- When a spraying drone is folded, this part holds one rear arm against the side of the body.
- Datum: middle of four M4 fixing points on the body's side, 21 mm apart lengthwise and 27 mm apart in height. The wall leans inward by 0.6 degrees toward the bottom.
- The arm is a 30 mm carbon tube. Folded, its centre lies 49.9 mm out from the datum and 32 mm above it, 5 degrees off the body's length.
- It swings in horizontally from outside, pushed by hand, and comes out the same way.
- Holding load: with the machine on its side, the arm's weight pulls outward with about 17 N here.
- Sun, dust, pesticide, daily washing.
- 6,000 a year, the same part on both sides.

A snap-in jaw needs no strap or catch, and glass-filled nylon gives a spring and a stiff bracket in one moulding. The mould parts through the middle web, so both faces draw freely and the part serves either side.

The jaw's bore is 31 mm. The spare millimetre takes up most of the tube's 5 degree skew, which is 13 × tan 5° = 1.1 mm across the jaw's 13 mm width. The mouth is about 26.5 mm wide, so each lip moves about 1.8 mm as the tube passes. The jaws taper from 3.9 mm behind the tube to 2.4 mm at the lips, which spreads the bending along the arc. I estimate release at about 25 N, to be tested against the 17 N.

A horn with a 2.4 mm web and a rim carries the jaw out and up from a base 2.9 to 3.7 mm thick, whose back follows the leaning wall. Its inside corners have 0.8 mm radii. The screw holes are drilled in a jig.

The part in CadQuery (millimetres):

```python
"""Front clip: x points out from the body, y up, z along it. The origin is 34 mm plumb below the wall's top edge, 0.36 mm outside the datum on the leaning wall."""

import math
import cadquery as cq

DRAFT = 0.6
ROOT_R = 0.8
M4_CLEAR = 4.5
TUBE_D = 30
REAR_ARM = ((-130.5, 164.5, 518), 114, 525, 119)
PIVOT_OFF = 24
HALF = 125
TUB_X = 144
TUB_RIM = 520
BEAM_Z = 486
BOLT_IN, BOLT_PITCH_X, BOLT_PITCH_Z = 19.5, 21, 27
CLIP_W = 13
CLIP_BASE = 3
CLIP_HALF = 22
CLIP_JAW = 15.5
CLIP_T = 2.9
CLIP_TAPER = 1
CLIP_BARB = 1.8
SIDES = (1, -1)


def polar(r, angle):
    return r * math.cos(math.radians(angle)), r * math.sin(math.radians(angle))


def lean(high, draft=DRAFT):
    return high * math.tan(math.radians(draft))


def inside_corner(edge, solid, least=25):
    """Whether two faces meet in a hollow angle at the edge."""
    middle = edge.positionAt(0.5)
    faces = edge.ancestors(solid, "Face").Faces()
    if len(faces) != 2:
        return False
    a, b = (face.normalAt(middle).normalized() for face in faces)
    return math.degrees(a.getAngle(b)) > least and solid.isInside(middle + (a - b) * 0.01)


def pad(outline, z0, z1, r=0, draft=DRAFT):
    """An outline with corners of radius r, sketched at z0 and extruded to z1; it narrows by the draft."""
    sketch = cq.Sketch().polygon([*outline, outline[0]])
    if r:
        sketch = sketch.vertices().fillet(r)
    return cq.Workplane("XY", origin=(0, 0, z0)).placeSketch(sketch).extrude(z1 - z0, taper=draft)


def sunk_pad(outline, z0, z1, draft=DRAFT):
    """An outline lofted from z0 down to z1; it narrows by the draft."""
    high = z0 - z1
    wide = cq.Wire.makePolygon([cq.Vector(x, -y, 0) for x, y in reversed(outline)], close=True)
    narrow = wide.offset2D(-lean(high, draft), "intersection")[0].translate(cq.Vector(0, 0, high))
    loft = cq.Workplane(obj=cq.Solid.makeLoft([wide, narrow]))
    return loft.rotate((0, 0, 0), (1, 0, 0), 180).translate((0, 0, z0))


def slab(outline, width, r=0):
    """An outline extruded to both sides of a parting plane."""
    return pad(outline, 0, width / 2, r).union(pad(outline, 0, -width / 2, r))


def drum(x, y, r, r_end, high):
    """A round boss or hole of radius r at the parting plane and r_end at both ends."""
    return (
        cq.Workplane("XZ", origin=(x, y, 0))
        .polyline([(0, -high), (r_end, -high), (r, 0), (r_end, high), (0, high)])
        .close()
        .revolve(360, (0, 0, 0), (0, 1, 0))
    )


def folded_y(arm, x):
    """Where a folded left arm passes x."""
    (hinge_x, hinge_y, _), heading, _, fold = arm
    along = cq.Vector(*polar(1, heading))
    across = cq.Vector(*polar(1, heading - 90))
    c, s = polar(1, fold)
    way = along * c + across * s
    start = cq.Vector(hinge_x, hinge_y) + (across * (1 - c) + along * s) * PIVOT_OFF
    return start.y + way.y * (x - start.x) / way.x


def clip_centre(arm, x):
    """Where a folded arm lies in its clip: outward from the wall's top edge, and up from the middle of the fixing points."""
    return folded_y(arm, x) - HALF, arm[0][2] - BEAM_Z


cx, cy = clip_centre(REAR_ARM, TUB_X + BOLT_IN)
horn = [(1, -20), (9, -20), (20, 4), (cx - 12, cy - 6), (cx - 8, cy + 12), (18, 24), (1, 20)]
pocket = [(2, -17.6), (7.4, -17.6), (18, 5.8), (cx - 13, cy - 3.6), (cx - 13, cy + 5), (19, 21.4), (2, 17.7)]
gap = TUBE_D / 2 - CLIP_BARB

part = slab(horn, CLIP_W, r=2)
part = part.cut(sunk_pad(pocket, CLIP_W / 2, 1.2, draft=1))
part = part.cut(pad(pocket, -CLIP_W / 2, -1.2, draft=1))

jaw = CLIP_JAW + CLIP_T
part = part.union(drum(cx - CLIP_TAPER, cy, jaw, jaw - lean(CLIP_W / 2), CLIP_W / 2))
lip = [(1, 0.4), (9.4, 0), (18.4, 4.4), (17.4, 6.8), (9.4, 3), (1, 3)]
for side in SIDES:
    part = part.union(slab([(cx + u, cy + side * (gap + v)) for u, v in lip], CLIP_W))

mouth = [(cx + u, cy + side * (gap + v)) for side in SIDES for u, v in [(0, 0.1), (9.8, 0.1), (22.4, 6)][::side]]
part = part.cut(drum(cx, cy, CLIP_JAW, CLIP_JAW + lean(CLIP_W), CLIP_W))
for side in SIDES:
    part = part.cut(pad(mouth, side * CLIP_W / 2, 0))

base = [
    (CLIP_BASE + 0.1, CLIP_HALF),
    (CLIP_BASE + 0.1, -CLIP_HALF),
    *((-lean(TUB_RIM - BEAM_Z - y), y) for y in (-CLIP_HALF, CLIP_HALF)),
]
part = part.union(slab(base, 34))

body = part.solids().val()
part = (
    part.edges()
    .filter(lambda edge: 0 <= edge.positionAt(0.5).x <= cx and inside_corner(edge, body))
    .fillet(ROOT_R)
)

bolts = (
    cq.Workplane("YZ", origin=(-1, 0, 0))
    .rarray(BOLT_PITCH_Z, BOLT_PITCH_X, 2, 2)
    .circle(M4_CLEAR / 2)
    .extrude(CLIP_BASE + 2)
)
result = part.cut(bolts)
```
